Behind the fence of a sliding mitre saw, one part joins the turntable to the two rails that carry the head, and tilts with them. Datum: the tilt axis at the joint face; x forward, z up.

- The turntable's face is flat, radius 44, and ends at a straight edge 36 below the axis. A 14 mm shoulder bolt, 17 long, stands on the axis and also holds a spring washer 1.2 high when fitted.
- A 10 mm clamp stud stands at radius 28, 22.5° off upright toward -y. The part swings 45° past it, its top toward -y, and is clamped from behind through a 20 mm washer.
- Adjustable stops for 0 and 45° meet the 15.9 mm round nut on that stud.
- Rails: 25 mm, at y = ±45, z = 118, parallel to the axis. Each runs in two sealed linear bearings, 35 outside, 40 long, at least 50 between centres.
- A knob must be able to lock one rail.
- A wiper plate covers each end of the bearing block, held by two M4 screws at y = ±14, z = 130.
- A pointer on the part, held by an M4 screw 61 above the axis, reads the tilt scale on the turntable's rim.
- 100 N down, up to 630 ahead of the joint.
- Wood dust. 20,000 a year.

The part is a bent box between a round face and two long bores. It is die cast in A380 with the die opening along the rails, so bores, slot and hollow all draw the same way.

The trunk is open at the back, with walls of about 4 mm and a rib up the middle against the pitching load. The clamped plate is 6 mm thick. Its face is relieved 0.4 mm inside radius 38, down to 32 below the axis, so it bears on the rim, where it resists tilting best. The stud's slot is 11 mm wide and runs past 45° at both ends, so the stop screws set the angle and not the slot.

The bearing block is 93 mm long: two 40 mm seats and a 13 mm land between, which puts the bearings 53 mm apart. With 100 N at 630 mm each pair carries about 1.4 kN. The seats are bored from both ends against that land, and the joint face is milled square to them.

CAD program (CadQuery, mm):

```python
"""Bevel arm. The tilt axis meets the joint face, the brief's datum, at x = -192, z = 85."""

from math import cos, radians, sin, tan
import cadquery as cq

BEVEL_MAX = 45
SNUG = 0.02
TOP = 85
PIVOT_D = 14
PIVOT_L = 17
PIVOT_BOSS = 14
WAVE_GAP = 1.2  # fitted height of the spring washer DIN 137 A 14: 0.8 flat, 2.4 free
POINTER_L = 16
BEVEL_X = -192
BEVEL_R = 44
STUD_R = 28
STUD_Z = TOP + STUD_R * cos(radians(BEVEL_MAX / 2))
RAIL_Y = 45
RAIL_Z = 203
BLOCK_X = (-337, -244)
BUSH_D = 35
BUSH_L = 40
X, Y = cq.Vector(1, 0, 0), cq.Vector(0, 1, 0)
PITCH = {3: 0.5, 4: 0.7, 5: 0.8, 6: 1, 8: 1.25, 10: 1.5, 12: 1}


def polar(r, angle, about=(0, 0)):
    return about[0] + r * cos(radians(angle)), about[1] + r * sin(radians(angle))


def rect(y0, y1, z0, z1, a, b, draft=1):
    """A rectangular pad along X from a to b, narrowing toward b."""
    return (
        cq.Workplane("YZ", origin=(a, (y0 + y1) / 2, (z0 + z1) / 2))
        .rect(y1 - y0, z1 - z0)
        .extrude(b - a, taper=draft)
    )


def disc(r, at, a, b, draft=1):
    """A round pad along X from a to b, narrowing toward b."""
    length = abs(b - a)
    return cq.Solid.makeCone(r, r - length * tan(radians(draft)), length, cq.Vector(a, *at), cq.Vector(b - a, 0, 0))


def trunk(r, top, a, b, draft):
    return (
        cq.Workplane("YZ", origin=(a, 0, 0))
        .moveTo(-r, top)
        .lineTo(-r, TOP)
        .threePointArc((0, TOP - r), (r, TOP))
        .lineTo(r, top)
        .close()
        .extrude(b - a, taper=draft)
    )


def across(points):
    """The outline (x, z) right through the piece, to trim it with."""
    return cq.Workplane("XZ").polyline(points).close().extrude(600, both=True)


def peg(at, way, d, length):
    return cq.Solid.makeCylinder(d / 2, length, cq.Vector(*at), way)


BOSS_SOLE = 49
ARM_BACK = [(BLOCK_X[0], 240), (BLOCK_X[0], 178), (-324, 176), (-323, 166), (-240, 113), (-238, 30)]
ARM_PLATE, STOP_SCREW_X, BLOCK_MID, BEVEL_POINTER_Z = 6, -209, sum(BLOCK_X) / 2, TOP + BEVEL_R + 1.2 + POINTER_L
WIPER_SCREWS = [(s * 14, RAIL_Z + 12) for s in (-1, 1)]
# holes: at, way, d, depth, kind (tap, ream or bore)
BLOCK_BORES = [
    ((x, s * RAIL_Y, RAIL_Z), way, BUSH_D - SNUG, BUSH_L, "bore")
    for x, way in zip(BLOCK_X, (X, X * -1))
    for s in (-1, 1)
]
ARM_HOLES = [
    ((BEVEL_X - PIVOT_L, 0, TOP), X, PIVOT_D, PIVOT_L + 1, "ream"),
    *[((STOP_SCREW_X, s * 45, STUD_Z), Y * -s, 8, 14, "tap") for s in (-1, 1)],
    ((BLOCK_MID, RAIL_Y + 28, RAIL_Z), Y * -1, 6, 14, "tap"),
    *[((x, y, z), way, 4, 9, "tap") for x, way in zip(BLOCK_X, (X, X * -1)) for y, z in WIPER_SCREWS],
    ((BEVEL_X, 0, BEVEL_POINTER_Z), X * -1, 4, 9, "tap"),
]


def make_bevel_arm():
    back, front = BLOCK_X
    side = across([*ARM_BACK, (BEVEL_X, 30), (BEVEL_X, 137), (front, 178), (front, 240)])
    room = across([
        (-400, 30), (BEVEL_X - ARM_PLATE, 30), (BEVEL_X - ARM_PLATE, 136.5),
        (front - 4, 176), (front - 4, 240), (-400, 240),
    ])

    arm = trunk(46, RAIL_Z - 10, back, BEVEL_X + 1, 0.8)
    arm = arm.union(rect(-RAIL_Y, RAIL_Y, RAIL_Z - 18, RAIL_Z + 19.5, back, BEVEL_X + 1, 0.8))
    for s in (-1, 1):
        arm = arm.union(disc(24.5, (s * RAIL_Y, RAIL_Z), back, BEVEL_X + 1, 0.8))
    arm = arm.intersect(side)

    hollow = trunk(42, 186, back, BEVEL_X, 0.6).union(rect(-31, 31, 180, RAIL_Z + 15.5, back, BEVEL_X, 0.6))
    for s in (-1, 1):
        hollow = hollow.cut(disc(22, (s * RAIL_Y, RAIL_Z), back, BEVEL_X, -0.6))
    grow = (BEVEL_X - back) * tan(radians(0.6))
    for y, z in WIPER_SCREWS:  # the screw lands thicken toward the front
        hollow = hollow.cut(rect(y - 3.6 - grow, y + 3.6 + grow, z - 4 - grow, 240 + grow, BEVEL_X, back, 0.6))
    arm = arm.cut(hollow.intersect(room))

    rib = (
        rect(-2.5, 2.5, 137, RAIL_Z + 17, BEVEL_X, back, 0.5)
        .intersect(side)
        .intersect(across([(-196, 137.5), (-236, 137.5), (-320, 190), (-320, 240), (-246, 240), (-246, 177)]))
    )
    arm = arm.union(rib)
    arm = arm.union(disc(PIVOT_BOSS, (0, TOP), BEVEL_X - 2, BEVEL_X - PIVOT_L + WAVE_GAP))

    z0, z1 = 134, BEVEL_POINTER_Z + 5
    pointer_pad = (
        cq.Workplane("YZ", origin=(-215, 0, (z0 + z1) / 2))
        .placeSketch(cq.Sketch().rect(9, z1 - z0).vertices().fillet(3))
        .extrude(BEVEL_X + 215, taper=1)
        .cut(room)
    )
    arm = arm.union(pointer_pad)  # carries the pointer
    for y in (-42.5, 35):
        arm = arm.union(rect(y, y + 7.5, STUD_Z - 7, STUD_Z + 7, BEVEL_X - 2, -217))  # carries the stop screw
    arm = arm.union(rect(RAIL_Y + 20, RAIL_Y + 25.3, RAIL_Z - 5, RAIL_Z + 5, back, BLOCK_MID + 9))  # carries the slide lock

    recess = (
        cq.Workplane("YZ", origin=(BEVEL_X - 0.4, 0, TOP))
        .circle(BEVEL_R - 6)
        .extrude(1.4)
        .cut(rect(-60, 60, 0, BOSS_SOLE + 4, BEVEL_X - 2, BEVEL_X + 2, 0))
    )
    arm = arm.cut(recess)  # the face bears on its rim

    a0, a1 = 87 - BEVEL_MAX / 2, 93 + BEVEL_MAX / 2
    r0, r1 = STUD_R - 5.5, STUD_R + 5.5
    slot = (
        cq.Workplane("YZ", origin=(BEVEL_X - ARM_PLATE, 0, TOP))
        .moveTo(*polar(r1, a0))
        .threePointArc(polar(r1, 90), polar(r1, a1))
        .threePointArc(polar(5.5, a1 + 90, polar(STUD_R, a1)), polar(r0, a1))
        .threePointArc(polar(r0, 90), polar(r0, a0))
        .threePointArc(polar(5.5, a0 - 90, polar(STUD_R, a0)), polar(r1, a0))
        .close()
        .extrude(ARM_PLATE + 1, taper=-2)
    )
    arm = arm.cut(slot)

    for s in (-1, 1):  # each bearing lies between this land and a wiper
        arm = arm.cut(disc(16, (s * RAIL_Y, RAIL_Z), back + BUSH_L, front - BUSH_L, 0.6))
    for at, way, d, depth, kind in BLOCK_BORES + ARM_HOLES:
        arm = arm.cut(peg(at, way, d, depth))
        if kind == "tap":
            arm = arm.cut(peg(at, way, d - PITCH[d], depth + 2 * PITCH[d]))
    return arm


result = make_bevel_arm()
```
